A floor-standing laboratory cabinet, welded from steel tube, needs a member between its lower front sill and upper front rail, 660 mm apart, to part a left door from a right bay of 484 mm; it may take up to 44 mm of width, and 40 are needed a year. It carries up to 500 N downward from the worktop, and rack bar and button strip are welded to its right side. Each side also takes a door latch and a door switch, each held by two M4 screws 20 mm apart, 31 mm behind the front plane and centred 305 and 245 mm above the sill, with no access from behind once the frame is welded.

The load is small, so stiffness and weldability decide. Square tube, 40 × 40 × 2 mm in S235, has about 300 mm² of section, and 500 N puts under 2 MPa on it. It's sawn square to 660 mm and welded at both ends, and its flat sides suit the rack bar and the strip.

The latches need threads, but a 2 mm wall holds fewer than three turns of M4, and nobody can reach a nut inside a closed tube. So each side gets four 6 mm holes for rivet nuts, at 235, 255, 295 and 315 mm from the lower end. They lie 11 mm behind the tube's middle, which puts them 31 mm from its front face. Each hole is countersunk to 7 mm, so that the nut's head ends flush and latch and switch lie flat. Left and right holes share their heights; the nuts reach only 8.5 mm inward from each face, so they don't meet.

The part in build123d (millimetres):

```python
"""Upright, modelled lying down with its middle at the origin: in the cabinet x points up, y to the right and z to the back."""

from build123d import *

UP = (0, 0, 1)
RIGHT = (1, 0, 0)
FRONT = (0, -1, 0)
BACK = (0, 1, 0)
ORIGIN, SIDES, CUT = (0, 0, 0), (-1, 1), Mode.SUBTRACT
RIVET_NUT_D = 6
RIVET_NUT_HEAD = 7
DEPTH = 600
BASE_Z = 85
TOP_Z = 830
POST, SILL_H, TUBE_WALL, TUBE_R = 40, 50, 2, 3
APRON = 35
SILL_Z, RAIL_Z = BASE_Z + SILL_H, TOP_Z - APRON
BAY_H, BAY_Z = RAIL_Z - SILL_Z, (RAIL_Z + SILL_Z) / 2
POST_Y = (DEPTH - POST) / 2
LATCH_Y = -269
LATCH_Z = 440
LATCH_HOLES = 20
DOOR_SWITCH_Z = 380


def at(point, z=UP, x=None):
    """A place with its z along a direction."""
    return Location(Plane(origin=point, z_dir=z, x_dir=x or (BACK if abs(Vector(z).X) > 0.999 else RIGHT)))


def spread(frame, points, z=0, turn=Location()):
    return [frame * Pos(x, y, z) * turn for x, y in points]


def raised(sketch, z0, z1, on=None, mode=Mode.ADD):
    """Extrudes a sketch from z0 to z1 of a place."""
    plane = Plane(on or Location()).offset(z0)
    extrude(plane * sketch, amount=z1 - z0, dir=plane.z_dir, mode=mode)


def outline(points):
    """A polygon; a third number rounds that corner."""
    with BuildSketch() as s:
        Polygon(*[p[:2] for p in points], align=None)
        for p in points:
            if len(p) > 2:
                fillet(s.vertices().sort_by_distance((*p[:2], 0))[0], p[2])
    return s.sketch


def turned(profile, on=None, mode=Mode.ADD):
    """Revolves a profile of (radius, z) about the z of a place."""
    on = on or Location()
    revolve(on * (Plane.XZ * outline(profile)), Axis(on), mode=mode)


def nut_seat(length):
    r, head = RIVET_NUT_D / 2, RIVET_NUT_HEAD / 2
    return [(0, -length), (r, -length), (r, r - head), (head, 0), (0, 0)]


def nut_seats(points, z, on=None):
    """Countersunk holes for rivet nuts in the wall whose outer face lies at z."""
    for place in spread(on or Location(), points, z, Rot(180 * (z < 0), 0, 0)):
        turned(nut_seat(2 * TUBE_WALL), place, CUT)


def box_tube(w, h, length, mitred=False):
    """Box tube along x, w across and h high; mitres shorten the +y side."""
    with BuildSketch() as s:
        RectangleRounded(w, h, TUBE_R)
        RectangleRounded(w - 2 * TUBE_WALL, h - 2 * TUBE_WALL, TUBE_R - TUBE_WALL, mode=CUT)
    raised(s.sketch, -length / 2, length / 2, at(ORIGIN, RIGHT))
    for k in SIDES if mitred else ():
        raised(outline([(k * (length / 2 + 1), -w / 2 - 1), (k * (length / 2 + 1), w / 2 + 1), (k * (length / 2 - w - 1), w / 2 + 1)]), -h, h, mode=CUT)


FROM_FRONT = at(ORIGIN, FRONT)

with BuildPart() as p:
    box_tube(POST, POST, BAY_H)
    for side in SIDES:
        nut_seats([(z + k * LATCH_HOLES / 2 - BAY_Z, LATCH_Y + POST_Y) for z in (LATCH_Z, DOOR_SWITCH_Z) for k in SIDES], side * POST / 2, FROM_FRONT)

result = p.part
```
